Two hose connections stand on the round body of a cryopump's hand vent valve, one to let nitrogen in and one to park the hose; that makes 600 a year. Each sits in a radial socket of 6.1 mm bore, whose floor is 5.5 mm from the axis of the 18 mm stainless body, and the live one meets a 4 mm gas hole there. A soft hose is pushed on and pulled off by hand, with nitrogen at up to 0.1 MPa above atmosphere, in a clean room.

A straight piece of tube does this job. I saw it from stainless 304 tube, 6 mm outside with a 1 mm wall, and tumble it so that the ends do not cut the hose.

The 4 mm bore continues the gas hole without a step. The outside leaves 0.05 mm all round in the socket, a gap that silver solder fills, and 304 matches the body. Of the 17 mm length, 3.5 mm sits in the socket and 13.5 mm is left for the hose.

There is no barb. At 0.1 MPa the gas pushes the hose off with only 28 mm² × 0.1 = 2.8 N, and a plain end is easier to pull free. A hard or worn hose would need a clip.

The part in build123d (millimetres):

```python
"""Nozzle."""

from build123d import *

VENT_BORE = 4
NOZZLE_D = 6
NOZZLE_L = 17
CENTRE = [(0, 0)]


def boss(d, z0, z1, at=CENTRE, mode=Mode.ADD):
    with Locations(*[(x, y, (z0 + z1) / 2) for x, y in at]):
        Cylinder(d / 2, abs(z1 - z0), mode=mode)


def bore(d, z0, z1, at=CENTRE):
    boss(d, z0, z1, at, Mode.SUBTRACT)


outside = NOZZLE_D
inside = VENT_BORE
length = NOZZLE_L

with BuildPart() as part:
    boss(outside, 0, length)
    if inside:
        bore(inside, 0, length)

result = part.part
```
